A mobile X-ray machine raises its arm on an upright member that must carry 2.2 kN m of fore-and-aft bending. Measured from its lower end and centre line: a foot plate below and a head plate 660 mm above each take four M10 screws at ±55 mm lengthwise and ±45 mm across; on each side, 65 mm from the centre, a slide plate has eight M10 screws at ±33 mm, in rows 12, 36, 60 and 84 mm up, and two 12 mm dowels on the middle line at 12 and 84 mm, all reaching an 82 × 10 mm nut strip inside. In the centre the foot plate's 84 mm boss rises to 20 mm and a fixed 45 mm tube to 550 mm, and cables enter at the front, 80 mm up, through a 44 mm bush, with an M5 clip 27 mm up and 25 mm off the middle. It shows, is wiped daily, and 150 are needed a year.

Tube, nut strips and cables all run inside, so the member is a hollow section. An extrusion in 6063-T6 puts metal only where it is needed, and its die is cheap beside welding and straightening 150 boxes.

The outside is 150 × 130 mm with 22 mm corners. The side walls are 12 mm, for the slides' screws and dowels. Front and rear are 6 mm in the middle but 30 mm at the corners, where four 8.5 mm ports run the full length. Tapped M10 for 24 mm at each end, they hold foot and head without welded flanges.

At the weakest level, through the cable hole and the top screws, 2.2 kN m gives about 12 MPa. Strength is ample; the depth is there for stiffness, since any bend is magnified at the end of the arm.

The bar is sawn to 660 mm, drilled, tapped and anodised. The dowel holes are drilled undersize, and reamed to 12 mm after anodising, through slide plate, wall and nut strip together; merely drilled, they would leave the dowels loose.

Anodising leaves a face that can be wiped, and the flanks are flat from end to end: even a groove 1.5 mm wide and 1 mm deep would hold dirt where a cloth does not reach.

The part in CadQuery (millimetres):

```python
"""Column. Its lower end lies at z = 210, its centre line is the z axis, and its front faces -x."""

import cadquery as cq

COLUMN_L = 150
COLUMN_W = 130
COLUMN_R = 22

CLEARANCE = {3: 3.4, 4: 4.5, 5: 5.5, 6: 6.6, 8: 9, 10: 11}
CABLE_GATE = 44


def both_sides(half):
    """The corners of an outline that is symmetric about its first coordinate's zero."""
    return [*half, *((-a, b) for a, b in half[::-1])]


def grid(xs, ys):
    return [(x, y) for x in xs for y in ys]


SLIDE_HOLES = ((-33, 33), (222, 246, 270, 294))
COLUMN_Z = (210, 870)
PORTS = grid((-55, 55), (-45, 45))
COLUMN_WALL = 12
SLIDE_PIN = 12
HARNESS_Z = 290
HARNESS_ARM = 25

height = COLUMN_Z[1] - COLUMN_Z[0]
inner = COLUMN_W / 2 - COLUMN_WALL

cavity = (
    cq.Workplane("XY", origin=(0, 0, COLUMN_Z[0]))
    .polyline(both_sides([(45, -inner), (45, -33), (69, -33), (69, 33), (45, 33), (45, inner)]))
    .close()
    .extrude(height)
    .edges("|Z")
    .fillet(4)
)

column = (
    cq.Workplane("XY", origin=(0, 0, COLUMN_Z[0]))
    .rect(COLUMN_L, COLUMN_W)
    .extrude(height)
    .edges("|Z")
    .fillet(COLUMN_R)
    .cut(cavity)
)

# Ports along the whole column, tapped M10 at both ends
column = (
    column.faces(">Z")
    .workplane(origin=(0, 0, COLUMN_Z[1]))
    .pushPoints(PORTS)
    .hole(8.5)
    .faces(">Z")
    .workplane(origin=(0, 0, COLUMN_Z[1]))
    .pushPoints(PORTS)
    .hole(10, 24)
    .faces("<Z")
    .workplane(origin=(0, 0, COLUMN_Z[0]))
    .pushPoints(PORTS)
    .hole(10, 24)
)

# Slide screws and pins, through both side walls
side = cq.Workplane("XZ", origin=(0, -COLUMN_W / 2, 0))
column = (
    column.copyWorkplane(side)
    .pushPoints(grid(*SLIDE_HOLES))
    .hole(CLEARANCE[10])
    .copyWorkplane(side)
    .pushPoints([(0, z) for z in SLIDE_HOLES[1][::3]])
    .hole(SLIDE_PIN)
)

# Harness gate and the thread for its clip, through the front wall
front = cq.Workplane("ZY", origin=(-COLUMN_L / 2, 0, 0))
result = (
    column.copyWorkplane(front)
    .pushPoints([(HARNESS_Z, 0)])
    .hole(CABLE_GATE, 15)
    .copyWorkplane(front)
    .pushPoints([(HARNESS_Z - 53, -HARNESS_ARM)])
    .hole(5, 15)
)
```
